- Fixed anchor for tensioning a drive belt: two screws pull a sliding motor plate toward it.
- Datums: the motor's axis at its working position, and the face of the plate that everything bolts to.
- Fixed plate: M3 threads 33.5 out from the motor's axis, 25 above and below it.
- Motor plate: its upturned lip has its outer face 25.5 from the axis, with M3 threads 7.5 up from the fixed plate's face, 15 above and below the axis. It slides 1 mm outward and 6.5 mm inward.
- Belt pull: 75 N in all, steady.
- The tension screws are turned from the outer side, away from the motor.
- Indoors. 300 a year.

The bar must stand still while 75 N pulls on it, and leave the lip its 1 mm outward. It starts 29 mm from the motor's axis, so 2.5 mm remains even then.

A plain piece of 6061-T6 flat bar is enough, milled to 11 x 9 x 60 mm. Each tension screw pulls 37.5 N, 10 mm inside a fixing. The bending is 375 N mm, and across the screw's hole that makes about 4 MPa. The size comes from holding the screws, not from strength.

The two fixings go down through the bar, with their heads sunk 3.5 mm. The two tension screws cross it through 3.4 mm clear holes, and their heads bear on the outer face. With the thread only in the lip, turning a screw draws the motor outward. With a thread in both, the distance could not change.

The part in OpenSCAD (millimetres):

```openscad
// Tension bar.

$fn = 96;

CLEAR = 3.4;        // M3
COUNTERBORE = 6;    // M3
M3_SINK = 3.5;
MOTOR_PLATE_H = 60;
MOTOR_LIP_H = 11;
TENSION_YS = [29, 38];
TENSION_SCREWS = [for (j = [-1, 1]) [7.5, j * 15]];
TENSION_FIXINGS = [for (j = [-1, 1]) [(TENSION_YS[0] + TENSION_YS[1]) / 2, j * 25]];
TO_PX = [0, 90, 0];
TO_PY = [-90, 0, 0];
eps = 0.01;

near = TENSION_YS[0];
far = TENSION_YS[1];

// A hole down from the origin, open at the top.
module drilled(d, depth) {
    translate([0, 0, -depth])
        cylinder(d = d, h = depth + eps);
}

module bar() {
    difference() {
        translate([0, near, -MOTOR_PLATE_H / 2])
            cube([MOTOR_LIP_H, far - near, MOTOR_PLATE_H]);

        for (p = TENSION_FIXINGS)
            translate([MOTOR_LIP_H, p[0], p[1]])
                rotate(TO_PX) {
                    drilled(CLEAR, MOTOR_LIP_H + eps);
                    drilled(COUNTERBORE, M3_SINK);
                }

        for (p = TENSION_SCREWS)
            translate([p[0], far, p[1]])
                rotate(TO_PY)
                    drilled(CLEAR, far - near + eps);
    }
}

bar();
```
